- Pivot pin for the outer joints of a demolition machine's arm: 50 mm nominal, in forks that measure 220 mm over their outer faces.
- In some joints the fork is two 25 mm plates, and between them turns a tube with two 45 mm long bronze bushes near its ends: up to 175 kN.
- In another the fork's bosses stand 52 mm apart and hold a cylinder's eye, 50 mm wide: up to 159 kN.
- The bushes are greased through the pin, at mid-length, from a screwed M12x1 nipple.
- The pin must not turn or work in its fork, yet come out on site with hand tools. A slit wedge sleeve, a cap and one M16 bolt are available for its far end.
- Slurry and grit. 600 a year.

In the plate forks, half of 175 kN acts about 38 mm from the middle of each plate: 3.3 kNm, or some 270 MPa in a 50 mm round. Quenched and tempered 42CrMo4 carries that, and its surface can be induction hardened against grit. The pin is turned from bar, hardened, ground to 49.94 mm and plated.

A 64 mm head bears on one side of the fork. At the other end the last 10 mm taper by 12° a side. The cap's bolt, in an M16 thread 28 mm deep, drives the slit sleeve up this taper until pin and fork are one. To free it, bolt and cap come off, and a hammer and drift on the pin's end knock it back toward its head: at 12° the wedge mostly stays tight by its own friction.

The nipple screws into the head. An 11 mm bore leads from there to the middle, where a 5 mm hole lets the grease out to one side. Fitted with that hole square to the load, it lies where bending hardly stretches the steel. Once the pin is in, a plain round head would not show where the hole points. So before hardening, the same 5 mm drill sinks a mark 2 mm deep into the head's face near its rim, in line with the hole: the fitter turns the pin until the mark stands square to the load, and only then tightens the bolt.

The model, in CadQuery:

```python
"""Long link pin."""

import math
import cadquery as cq

FORK_OUT = 110
MAIN_PIN = 60
LINK_PIN_D = 50
RUNNING = 0.06
PIN_HEAD, PIN_RIM, PIN_CROWN = 8, 7, 13  # heads and caps: height at the rim, rim past the pin, height in the middle
PIN_TAPER = 12
TAPER_LENGTH = 10
NIPPLE = 12
GREASEWAY = 11
GREASE_HOLE = 5
MARK_DEPTH = 2  # of the mark on the head that shows where the grease hole points
THREADS = {3: (0.5, 3.4), 4: (0.7, 4.5), 5: (0.8, 5.5), 6: (1, 6.6), 8: (1.25, 9), 10: (1.5, 11), 12: (1.75, 13.5), 16: (2, 17.5), 20: (2.5, 22)}


def tan(degrees):
    return math.tan(math.radians(degrees))


def turned(*profile):
    """A profile of (diameter, z), revolved about z."""
    return cq.Workplane("XZ").polyline([(d / 2, z) for d, z in profile]).close().revolve(360, (0, 0, 0), (0, 1, 0))


def blind_thread(d, depth):
    """A tapped hole going up from z = 0, drilled three pitches deeper than the thread."""
    pitch = THREADS[d][0]
    core, floor = round(d - pitch, 1), depth + 3 * pitch
    return turned((0, 0), (d, 0), (d, depth), (core, depth), (core, floor), (0, floor + core / 2 / tan(59)))


def pin_bolt(d):
    return 16 if d >= LINK_PIN_D else 12


def greaseway(top, outlet):
    """A thread for the nipple at the top, and a way down to an outlet on +x."""
    way = turned((0, top), (NIPPLE, top), (NIPPLE, top - 10), (GREASEWAY, top - 10), (GREASEWAY, outlet - 4), (0, outlet - 4 - GREASEWAY / 2 / tan(59)))
    return way.union(cq.Workplane("YZ", origin=(0, 0, outlet)).circle(GREASE_HOLE / 2).extrude(MAIN_PIN))


def pin_tip(d):
    return d - RUNNING - 2 * TAPER_LENGTH * tan(PIN_TAPER)


d = LINK_PIN_D
length = 2 * FORK_OUT

shank, head, top = d - RUNNING, d + 2 * PIN_RIM, PIN_CROWN
pin = turned((0, -length), (pin_tip(d), -length), (shank, TAPER_LENGTH - length), (shank, -3), (shank - 1, -3), (shank - 1, 0), (head, 0), (head, PIN_HEAD - 2), (head - 4, PIN_HEAD), (d - 12, PIN_HEAD), (d - 16, top), (0, top))
pin = pin.cut(blind_thread(pin_bolt(d), 28).translate((0, 0, -length)))
pin = pin.cut(greaseway(top, -length / 2))  # it ends in the groove of the eye's bush, or between a pair of bushes
mark = cq.Workplane("XY", origin=(d / 2, 0, PIN_HEAD - MARK_DEPTH)).circle(GREASE_HOLE / 2).extrude(PIN_HEAD)
pin = pin.cut(mark)  # the mark, in line with the outlet; drilled before hardening

result = pin
```
